Datum: the middle of the head's nod axis; x to the robot's left, y to the rear, z up.

- Job: close the rear left of a robot's head.
- Shape to continue: an egg centred at y 5, with half-axes of 96 mm across and 106 mm fore and aft at z 116, closing at z 225.
- Two front panels meet this one on the plane y 32. They carry tapered pegs, 6 mm across and 3 mm long, at x 81, z 59 and x 49, z 200.
- The right half meets it at x 0.
- A round ear pad, 68 mm across, is centred at y 28, z 107.
- The head nods back 30°, and the top of the robot's back lies 4 mm below the axis.
- Load: handling and light knocks. The outside is seen close up.
- Yearly number: 40.

A double-curved panel at 40 a year does not repay a mould. I print it in tough resin, whose fine layers sand down well for paint.

The wall is 4 mm. Where the front panels meet it, 12 mm lugs inside hold sockets 6.1 mm wide and 3.5 mm deep. The pegs bring the skins flush while the joint is bonded, and no screw shows.

A round notch fits the ear pad, with a thicker rim beside it so that the edge is not a thin lip. The panel stops 0.3 mm short of the centre plane to leave a fine seam.

The lower edge rises toward the rear by 0.4 mm per millimetre. With the head nodded back 30°, its rearmost point is then still about 3 mm above the nod axis, some 7 mm clear of the back.

The model, in FreeCAD:

```python
"""Left nape shell."""

import FreeCAD as App
import Part
from FreeCAD import Vector
from math import cos, radians, sin

BACK = Vector(0, 1, 0)
LEFT = Vector(1, 0, 0)


def polar(r, angle):
    return r * cos(radians(angle)), r * sin(radians(angle))


def ring(pcd, count, z=0, start=0):
    return [(*polar(pcd / 2, start + 360 * k / count), z) for k in range(count)]


LUG, PEG = (12, 16), (6, 3)  # diameter, length


HELMET_T, HELMET_Y, HELMET_WIDE, HELMET_DEEP = 4, 5, 0.96, 1.06
HELMET_ROWS = [(-14, 38), (2, 59), (21, 77), (53, 92), (85, 98), (116, 100), (148, 97), (180, 84), (203, 63), (218, 37), (225, 12)]  # z, radius
JAW_Z, JAW_SLOPE = 22, 0.4
EAR_Y = 28
EAR_Z = 107
EAR_X = 87
EAR_PAD = 68
NAPE_Y = 32  # each half is bonded from three pegged panels that fit the resin printer
JAW_LUG, CROWN_LUG = Vector(81, NAPE_Y, 59), Vector(49, NAPE_Y, 200)


def helmet_body(wall):
    """The head as a solid, wall inside its skin: an egg, a little deeper than wide."""
    curve = Part.BSplineCurve()
    curve.interpolate([Vector(0, r, z) for z, r in HELMET_ROWS])
    side = curve.toShape()
    length = curve.length()
    sections = []
    for k in range(20):
        u = curve.parameterAtDistance(length * k / 19, curve.FirstParameter)
        p = curve.value(u) - side.tangentAt(u).cross(LEFT) * wall
        row = Part.BSplineCurve()
        row.interpolate(
            Points=[Vector(HELMET_WIDE * x, HELMET_Y + HELMET_DEEP * y, p.z) for x, y, _ in ring(2 * p.y, 16, 0, 135)],
            PeriodicFlag=True,
            Parameters=[float(n) for n in range(17)],
        )
        sections.append(Part.Wire([row.toShape()]))
    return Part.makeLoft(sections, True, False, False, 8)


# leaves a wall between the skin and the ear's pad
room = helmet_body(HELMET_T)
for p in (JAW_LUG, CROWN_LUG):
    room = room.cut(Part.makeCylinder(LUG[0] / 2, LUG[1], p - BACK * (LUG[1] / 2), BACK))
room = room.cut(Part.makeCylinder((EAR_PAD + 8) / 2, 120 - (EAR_X - 8), Vector(EAR_X - 8, EAR_Y, EAR_Z), LEFT))

corners = [(NAPE_Y, JAW_Z + NAPE_Y * JAW_SLOPE), (120, JAW_Z + 120 * JAW_SLOPE), (120, 240), (NAPE_Y, 240)]
profile = Part.makePolygon([Vector(0.3, y, z) for y, z in corners + corners[:1]])
shell = Part.Face(profile).extrude(LEFT * (120 - 0.3))
shell = shell.common(helmet_body(0))
shell = shell.cut(room)
shell = shell.cut(Part.makeCylinder(EAR_PAD / 2, 120, Vector(0, EAR_Y, EAR_Z), LEFT))
for p in (JAW_LUG, CROWN_LUG):
    shell = shell.cut(Part.makeCylinder((PEG[0] + 0.1) / 2, PEG[1] + 0.5, p, BACK))

result = shell
Part.show(result)
```
